- Carries the two motors at one end of a small racing quadcopter. Turned half round, the same part serves the other end.
- Datum: aircraft centre, x across, y towards this end.
- Motors stand on top at (±55.5, 46.6) mm. They are up to 19 mm in diameter, with four M2 screws from below on a 12 mm circle and a shaft clip needing a 6 mm relief.
- The body is a flat plate on top of the part, reaching x = ±20 mm at its corners. Two M3 screws with 5.7 mm heads come from below at (±14.25, 34.5) mm.
- Keep clear of board screw heads, 3.5 mm across, under that plate at (±10, 26.5) mm.
- Each motor lifts 4 N; its seat may rise 0.5 mm.
- Crash knock: 50 N at either motor, upward or fore-and-aft.
- Wet grass and grit; low mass and cost matter.
- 4,000 a year.

Both motors share two body screws, so I make left and right arms one flat piece. The screws, 28.5 mm apart, then stop it from turning. Flat FR4, drilled and routed, needs no tool and costs less than carbon.

The knock sets the thickness. Each shank is 9 mm wide at its root, 38 mm from the motor axis. In 3.2 mm sheet the stress is 50 × 38 / (9 × 3.2² / 6) = 124 MPa, against a strength of about 300 MPa. In 2 mm sheet it would be 317 MPa. Towards the motor, where the moment falls, the shank narrows to 6.6 mm. The re-entrant outer corner at the root has a 3 mm radius, because stress gathers there.

The bridge's inner edge runs at y = 32 mm, behind the board screw heads. The pad's tip reaches 12.6 mm past the axis, 3.1 mm beyond the largest motor, so in a blow along the arm it meets the obstacle before the motor does. A heart-shaped window lightens the tip.

CAD program (FreeCAD, mm):

```python
"""Arm. The two rear arms in one piece, about the frame's centre; turned round, it is the front pair. Two M3 screws hold it."""

import math
import FreeCAD as App
import Part
from FreeCAD import Vector

WHEELBASE = 145
DIAGONAL_ANGLE = 40  # from the x axis: a wide X, 111 across and 93 along
MOTOR_X = WHEELBASE / 2 * math.cos(math.radians(DIAGONAL_ANGLE))
MOTOR_Y = WHEELBASE / 2 * math.sin(math.radians(DIAGONAL_ANGLE))
POST_X, POST_Y = 14.25, 34.5  # standoffs, 28.5 x 69
ARM_T = 3.2
M3_CLEAR = 3.2
M2_CLEAR = 2.2
ARM_SWEEP = 20  # the shank's angle from the x axis
MOTOR_PCD, SHAFT_RELIEF_D = 12, 6  # seat of a 1306 or 1407 motor: 4 x M2 on a 12 mm circle
PAD_SIDE = [(-10.8, 3.3, 2), (-5.5, 6.7, 3), (-0.5, 6.2, 3), (4, 7.5, 2), (12.6, 2, 1.5)]
ROOT_R = 3
SHANK_OUTER, SHANK_INNER = (-38, 4.5, ROOT_R), (-43.5, -4.7, ROOT_R)
HEART_TIP, HEART_CUSP = (10.6, 0, 0.9), (6.5, 0, 0.5)
HEART_SIDE = [(7.1, 3, 1), (5.4, 1.3, 0.9)]
ROOT_EAR = [(16.3, 40.3, 2.2), (13, 40.3, 2), (10, 37.8, 4)]  # round the standoff's screw
BRIDGE_INNER = (9, 32, 4)  # the bridge runs straight across under the main plate to the other arm
BRIDGE_CROWN = (0, 41.5, 7)  # its middle, where the two arms are one piece


def rounded(corners):
    """A face from its corners (x, y, radius)."""
    points = [Vector(x, y, 0) for x, y, r in corners]
    arcs = []
    for i, (x, y, r) in enumerate(corners):
        p = points[i]
        a = (points[i - 1] - p).normalize()
        b = (points[(i + 1) % len(points)] - p).normalize()
        half = a.getAngle(b) / 2
        reach = r / math.tan(half)
        middle = p + (a + b).normalize() * (r / math.sin(half) - r)
        arcs.append((p + a * reach, middle, p + b * reach))
    edges = []
    for i, (start, middle, end) in enumerate(arcs):
        edges.append(Part.Arc(start, middle, end).toShape())
        edges.append(Part.LineSegment(end, arcs[(i + 1) % len(arcs)][0]).toShape())
    return Part.Face(Part.Wire(edges))


def other_side(corners):
    """The corners mirrored in x, for the way back round an outline."""
    return [(-x, y, r) for x, y, r in reversed(corners)]


def other_edge(corners):
    """The corners mirrored in y, for the way back round an outline."""
    return [(x, -y, r) for x, y, r in reversed(corners)]


def on_arm(corners):
    """Corners given along and across the rear +x arm, in the frame's x and y."""
    c, s = math.cos(math.radians(ARM_SWEEP)), math.sin(math.radians(ARM_SWEEP))
    return [(MOTOR_X + u * c - v * s, MOTOR_Y + u * s + v * c, r) for u, v, r in corners]


side = [BRIDGE_INNER, *on_arm([SHANK_INNER, *other_edge(PAD_SIDE)[::-1], *PAD_SIDE[::-1], SHANK_OUTER]), *ROOT_EAR]
arm = rounded([*side, BRIDGE_CROWN, *other_side(side)]).extrude(Vector(0, 0, ARM_T))

heart = rounded(on_arm([HEART_TIP, *HEART_SIDE, HEART_CUSP, *other_edge(HEART_SIDE)]))
holes = [
    heart.extrude(Vector(0, 0, ARM_T)),
    Part.makeCylinder(SHAFT_RELIEF_D / 2, ARM_T, Vector(MOTOR_X, MOTOR_Y, 0)),
    Part.makeCylinder(M3_CLEAR / 2, ARM_T, Vector(POST_X, POST_Y, 0)),
]
for i in range(4):
    angle = math.radians(ARM_SWEEP + 45 + 90 * i)
    x = MOTOR_X + MOTOR_PCD / 2 * math.cos(angle)
    y = MOTOR_Y + MOTOR_PCD / 2 * math.sin(angle)
    holes.append(Part.makeCylinder(M2_CLEAR / 2, ARM_T, Vector(x, y, 0)))
holes += [hole.mirror(Vector(0, 0, 0), Vector(1, 0, 0)) for hole in holes]
arm = arm.cut(holes)

result = arm
Part.show(result)
```
